A robot's vertical ram hangs from a toothed belt, 25 mm wide with 5 mm pitch, and this part backs the belt where the two are joined. Let x be the distance from the ram's face and y the distance behind the belt's smooth back. The belt's middle is at x = 19.5 mm. A toothed plate, 40 mm long, clamps the belt from the other side with M4 screws at x = 4 and 35, 15 mm above and below the joint's middle. The ram offers two M5 screws through its face at y = 5, 6 mm above and below the middle. The peak pull is 1,120 N along the belt. A fixed wall stands at x = 40, and a guide block passes at y = 13. Yearly need: 200.

Space behind the belt decides the thickness. A 10 mm block plus button heads of 2.2 mm comes to 12.2 mm, and the guide block passes at 13 mm. The block reaches 39 mm from the ram, which leaves 1 mm to the wall and 1.75 mm of metal beyond the outer clamp holes.

It is 40 mm long to back the full length of the toothed plate, which holds eight teeth at 140 N each.

The pull acts 19.5 mm from the ram's face and tries to tip the block: 1,120 × 0.0195 ≈ 22 N m. Rocking on the end of its 40 mm face, it adds about 650 N to the harder-loaded M5 screw. The M5 threads run 13 mm deep, because 6061 needs more length than steel. Sawn flat bar, drilled in a jig, is accurate enough, and aluminium keeps the ram light.

CAD program (FreeCAD, mm):

```python
"""Catch block. Backs the vertical belt. Its origin lies on the ram, against the belt's back, at the joint's middle; the brief's x and y run toward -X and -Y here."""

import FreeCAD as App
import Part
from FreeCAD import Vector

XP = Vector(1, 0, 0)
YP = Vector(0, 1, 0)
BOTH = (-1, 1)
PITCH = {3: 0.5, 4: 0.7, 5: 0.8, 6: 1, 8: 1.25, 16: 2}
CLEAR = {3: 3.4, 4: 4.5, 5: 5.5, 6: 6.6, 8: 9, 16: 17.5}
CATCH_L = 40
CATCH_W = 10
CATCH_H = 39
CATCH_SCREW = (15.5, 15)
CATCH_BOLT = 6


def drill(point, way, d, depth):
    """A hole that goes in from a face looking toward way."""
    return Part.makeCylinder(d / 2, depth, point, -way)


def tap(point, way, m, depth):
    """A blind tapped hole, drilled two pitches deeper."""
    core, deep = round(m - PITCH[m], 1), depth + 2 * PITCH[m]
    thread = drill(point, way, m, depth)
    pilot = drill(point - way * depth, way, core, deep - depth)
    tip = Part.makeCone(core / 2, 0, 0.3 * core, point - way * deep, -way)
    return thread.fuse([pilot, tip])


CATCH_SCREWS = [(s * CATCH_SCREW[0] - CATCH_H / 2, t * CATCH_SCREW[1]) for s in BOTH for t in BOTH]

block = Part.makeBox(CATCH_H, CATCH_W, CATCH_L, Vector(-CATCH_H, -CATCH_W, -CATCH_L / 2))
holes = [drill(Vector(x, 0, z), YP, CLEAR[4], CATCH_W) for x, z in CATCH_SCREWS]
holes += [tap(Vector(0, -CATCH_W / 2, s * CATCH_BOLT), XP, 5, 13) for s in BOTH]

result = block.cut(holes).removeSplitter()
Part.show(result)
```
